At each end of a toy's row of three AAA cells, one of these takes the current, up to 0.4 A, from a single cell end to a lead. It slides from the open side into a slot 9.8 mm wide and 0.6 mm thick; from the bay's floor as datum, the cell's axis is 5.25 mm up, the floor is 1.7 mm thick, and an opening of 2.8 × 1.1 mm leads through it below the slot's middle. The same piece must serve a plus end directly and, in the other place, carry a welded coil spring of 3.3 mm inside diameter that presses with about 3 N. It must stay put when cells are changed, and 60,000 a year are needed.

A flat spring-free plate is enough, since the coil gives the pressure. Stamping suits it: DC01 strip, 0.46 mm thick, with a nickel finish against corrosion and for solder.

The plate is 9.6 mm wide and 10.2 mm high, which puts its middle within 0.2 mm of the cell's axis. A dimple there does both jobs. Its 2 mm top, 0.6 mm proud, touches a plus end, and its 3.2 mm foot centres the coil's 3.3 mm inside for welding.

A tag 2.4 mm wide and 7 mm long goes through the floor and is folded over behind it, so the plate can't lift out with a cell. The fold is made after insertion, because a bent tag wouldn't pass the opening. A 1 mm hole near the tag's end takes the lead for soldering.

The part in OpenSCAD (millimetres):

```openscad
/* Single contact, folded as it sits in its slot. The origin is the middle of the plate's back; the bay's floor is at x = -5.1. */

$fn = 96;
eps = 0.01;

THIN = 1.7;
// 26 gauge strip
CONTACT_T = 0.46;
CONTACT_W = 9.6;
CONTACT_H = 10.2;
CONTACT_R = 0.5;
DIMPLE_D = 2;
DIMPLE_H = 0.6;
TAG_W = 2.4;
TAG_L = 7;
TAG_HOLE_D = 1;
TAG_HOLE_IN = 1.4;
TAG_BEND_R = 0.3;
SINGLE_DIMPLES = [0];
TAG_BEND_LENGTH = PI / 2 * (TAG_BEND_R + CONTACT_T / 2);

dimples = SINGLE_DIMPLES;
bend_x = -CONTACT_H / 2 - THIN;

module rounded_rectangle(x, y, r) {
    offset(r = r) square([x - 2 * r, y - 2 * r], center = true);
}

module dimple_cones(dimples, lift) {
    for (y = dimples)
        translate([0, y, lift - eps])
            cylinder(h = DIMPLE_H + eps, r1 = DIMPLE_D / 2 + DIMPLE_H + eps, r2 = DIMPLE_D / 2);
}

// A battery contact as it is stamped, flat on z = 0; x runs out of the bay.
module flat_contact(dimples) {
    difference() {
        union() {
            linear_extrude(CONTACT_T) difference() {
                union() {
                    rounded_rectangle(CONTACT_H, CONTACT_W + max(dimples) - min(dimples), CONTACT_R);
                    translate([-CONTACT_H / 2, 0])
                        rounded_rectangle(2 * TAG_L, TAG_W, CONTACT_R);
                }
                translate([-CONTACT_H / 2 - TAG_L + TAG_HOLE_IN, 0])
                    circle(d = TAG_HOLE_D);
            }
            dimple_cones(dimples, CONTACT_T);
        }
        dimple_cones(dimples, 0);
    }
}

// The part of the flat contact on one side of x: side = 1 above it, -1 below it.
module split_contact(x, side) {
    span = 2 * (CONTACT_H + TAG_L);
    intersection() {
        flat_contact(dimples);
        translate([x + side * span / 2, 0, 0])
            cube(span, center = true);
    }
}

// Quarter turn of the tag about the y axis, running slightly into the strip at both ends.
module tag_bend() {
    outer = TAG_BEND_R + CONTACT_T;
    step = 90 / 24;
    rotate([90, 0, 0])
        linear_extrude(TAG_W, center = true)
            polygon(concat(
                [[eps, outer]],
                [for (i = [0:24]) outer * [cos(90 + i * step), sin(90 + i * step)]],
                [[-outer, -eps], [-TAG_BEND_R, -eps]],
                [for (i = [24:-1:0]) TAG_BEND_R * [cos(90 + i * step), sin(90 + i * step)]],
                [[eps, TAG_BEND_R]]
            ));
}

union() {
    split_contact(bend_x, 1);
    translate([bend_x, 0, -TAG_BEND_R]) {
        tag_bend();
        // leg
        rotate([0, -90, 0])
            translate([TAG_BEND_LENGTH - bend_x, 0, TAG_BEND_R])
                split_contact(bend_x - TAG_BEND_LENGTH, -1);
    }
}
```
